A small round circuit board reads the bend of a prosthetic knee from a magnet in the end of the axle, and needs a holder that keeps it dry under 3 m of water. The datum is the outer face of the knee frame, on the axle's centre line: the magnet's face lies 0.3 mm below it, in an open recess 21.5 mm across that water can reach. The board is 26 mm across and 1 mm thick; its chip stands 1.75 mm high and must stay 1 to 3 mm from the magnet. M3 threads lie 19 mm to each side of the centre, and a thin lead of four PTFE-insulated wires arrives from below. 1,000 a year.

Water can reach the magnet's side, so I put a closed floor between magnet and board; a magnetic field passes through plastic. The cap is moulded in PBT-GF30 with a 0.9 mm floor. At 0.03 MPa over 23 mm that floor sees only about 4 MPa.

The board rests face down on a ledge 3.2 mm above the frame. The chip's top is then 1.45 mm above the frame and 1.75 mm from the magnet, well within its range, and 0.55 mm clear of the floor.

The rim rises to 6.6 mm, so 2.4 mm of potting can be poured over the board's back. That closes the cap without a lid or gasket.

A 2 mm side hole brings the lead in under the board, and a slot through the ledge lets it pass; it is potted there too. Potting doesn't stick to plain PTFE, so the wires must be etched over that length, and lie loose in the hole so that it wets each one. Two flat ears, 2 mm thick, take the screws.

The model, in CadQuery:

```python
"""Sensor cap. It stands on the knee frame's outer face (z = 0, with z pointing out of the frame and y down the leg) and holds the angle board, which reads the axle's magnet through its floor; potting shuts it behind the board."""

import math
import cadquery as cq

SIDES = (-1, 1)  # behind and in front of the axle
SENSOR_SCREW_X = 19
SENSOR_D = 26
SENSOR_GAP = 3.2
SENSOR_CAP_D = 32
SENSOR_CAP_H = 6.6

# The ears' straight flanks touch the screw bosses and the flange's large arcs
EAR_R = 3.5
FLANGE_R, FLANGE_Y = 12.5, 3
a = math.acos((FLANGE_R - EAR_R) / math.hypot(SENSOR_SCREW_X, FLANGE_Y)) - math.atan2(FLANGE_Y, SENSOR_SCREW_X)
ear_x, ear_y = SENSOR_SCREW_X + EAR_R * math.cos(a), EAR_R * math.sin(a)
arc_x, arc_y = FLANGE_R * math.cos(a), FLANGE_Y + FLANGE_R * math.sin(a)

flange = (
    cq.Workplane("XY")
    .moveTo(ear_x, -ear_y)
    .threePointArc((SENSOR_SCREW_X + EAR_R, 0), (ear_x, ear_y))
    .lineTo(arc_x, arc_y)
    .threePointArc((0, FLANGE_Y + FLANGE_R), (-arc_x, arc_y))
    .lineTo(-ear_x, ear_y)
    .threePointArc((-SENSOR_SCREW_X - EAR_R, 0), (-ear_x, -ear_y))
    .lineTo(-arc_x, -arc_y)
    .threePointArc((0, -FLANGE_Y - FLANGE_R), (arc_x, -arc_y))
    .close()
    .moveTo(0, 0)
    .circle(SENSOR_D / 2)
    .pushPoints([(s * SENSOR_SCREW_X, 0) for s in SIDES])
    .circle(3.4 / 2)
    .extrude(2)
)

cup = (
    cq.Workplane("XZ")
    .moveTo(0, 0)
    .lineTo(SENSOR_CAP_D / 2, 0)
    .lineTo((SENSOR_CAP_D - 0.2) / 2, SENSOR_CAP_H - 0.6)
    .lineTo((SENSOR_CAP_D - 1.4) / 2, SENSOR_CAP_H)
    .lineTo((SENSOR_D + 0.38) / 2, SENSOR_CAP_H)
    .lineTo((SENSOR_D + 0.3) / 2, SENSOR_GAP)
    .lineTo((SENSOR_D - 1.9) / 2, SENSOR_GAP)
    .lineTo((SENSOR_D - 2) / 2, 1.4)
    .threePointArc(
        ((SENSOR_D - 3) / 2 + 0.5 * math.sqrt(0.5), 1.4 - 0.5 * math.sqrt(0.5)),
        ((SENSOR_D - 3) / 2, 0.9),
    )
    .lineTo(0, 0.9)
    .close()
    .revolve(360, (0, 0, 0), (0, 1, 0))
)

# the lead passes the board's ledge
lead_slot = (
    cq.Workplane("XY", origin=(0, 0, 0.9))
    .circle((SENSOR_D + 0.3) / 2)
    .extrude(SENSOR_GAP - 0.9)
    .intersect(cq.Workplane("XY").box(3, SENSOR_D, SENSOR_GAP, centered=(True, False, False)))
)

# the lead is potted in it
lead_hole = cq.Workplane("XZ", origin=(0, SENSOR_CAP_D / 2 + 1, 2.1)).circle(2 / 2).extrude(6)

result = flange.union(cup).cut(lead_slot).cut(lead_hole)
```
